- Job: carry the rear bearing of a servo motor in an aluminium housing, and hold the encoder's tether behind it.
- Datum: the rear face of the housing's boss, 96 mm across; plus is to the rear.
- Housing: a 72 mm bore from −18 to 0, and four M4 threads on an 84 mm circle.
- Bearing: 30 x 62 x 16, from −22 to −6. Its outer ring must slide. A wave spring, 62 mm across and 2.4 mm high when working, pushes it forward with 130 N.
- The shaft behind the bearing is 16 mm thick.
- The tether takes two M3 x 6 screws, 46 mm apart, from the rear.
- Radial load is 230 N. The housing warms by about 50 K.
- Make 1,500 a year.

A seat cut straight into aluminium would open about 62 × 10⁻⁵ × 50 = 0.03 mm more than the bearing when warm. A steel cup keeps its fit, and its flange stays clamped even when the housing's bore grows round it.

The holder is turned from C45. Its outside is 71.98 mm, 0.02 mm under the housing bore. The pocket is 62.015 mm, so the outer ring can slide. That leaves a 5 mm wall, ample for 230 N.

The pocket's floor lies at −3.6: the bearing ends at −6 and the spring needs 2.4 mm. The flange matches the 96 mm boss and is 5 mm thick, with four 4.5 mm holes. Floor and flange together give 8.6 mm for the two M3 threads, enough for the tether's screws. An 18 mm hole clears the shaft by 1 mm all round. Chamfers at the mouth lead in both fits.

The part in CadQuery (millimetres):

```python
"""Bearing holder."""

import math
import cadquery as cq

LEAD_IN = 0.5
CLEARANCE = {2.5: 2.9, 3: 3.4, 4: 4.5, 5: 5.5, 10: 11}
REAR_BEARING, REAR_BEARING_AT = (30, 62, 16), 184
SEAT_FIT = 0.015
WAVE_H = 2.4
HOLDER_AT, HOLDER_D, HOLDER_PLAY, HOLDER_BORE = 206, 72, 0.02, 18
HOLDER_FLANGE_D = 96
HOLDER_FLANGE_T = 5
HOLDER_CIRCLE = 84
TETHER_PITCH = 46


def polar(radius, angle):
    return radius * math.cos(math.radians(angle)), radius * math.sin(math.radians(angle))


def bolt_circle(d, count, first):
    return [polar(d / 2, first + k * 360 / count) for k in range(count)]


HOLDER_HOLES = bolt_circle(HOLDER_CIRCLE, 4, 45)
TETHER_HOLES = bolt_circle(TETHER_PITCH, 2, 0)


def section(points):
    """Half section of a turned shape, from corners (diameter, z)."""
    return cq.Workplane("XZ").polyline([(d / 2, z) for d, z in points]).close()


HOLDER_MOUTH = REAR_BEARING_AT - HOLDER_AT
HOLDER_FLOOR = HOLDER_MOUTH + REAR_BEARING[2] + WAVE_H
HOLDER_OUTSIDE = [(HOLDER_D - HOLDER_PLAY - 2 * LEAD_IN, HOLDER_MOUTH), (HOLDER_D - HOLDER_PLAY, HOLDER_MOUTH + 1), (HOLDER_D - HOLDER_PLAY, 0), (HOLDER_FLANGE_D, 0)]
HOLDER_INSIDE = [(REAR_BEARING[1] + SEAT_FIT + 2 * LEAD_IN, HOLDER_MOUTH), (REAR_BEARING[1] + SEAT_FIT, HOLDER_MOUTH + 1), (REAR_BEARING[1] + SEAT_FIT, HOLDER_FLOOR), (HOLDER_BORE, HOLDER_FLOOR)]

holder = (
    section([*HOLDER_OUTSIDE, (HOLDER_FLANGE_D, HOLDER_FLANGE_T - LEAD_IN), (HOLDER_FLANGE_D - 2 * LEAD_IN, HOLDER_FLANGE_T),
             (HOLDER_BORE, HOLDER_FLANGE_T), *HOLDER_INSIDE[::-1]])
    .revolve(360, (0, 0, 0), (0, 1, 0))
    .copyWorkplane(cq.Workplane("XY", origin=(0, 0, HOLDER_FLANGE_T)))
    .pushPoints(HOLDER_HOLES)
    .hole(CLEARANCE[4])
    .pushPoints(TETHER_HOLES)
    .hole(3)
)

result = holder
```
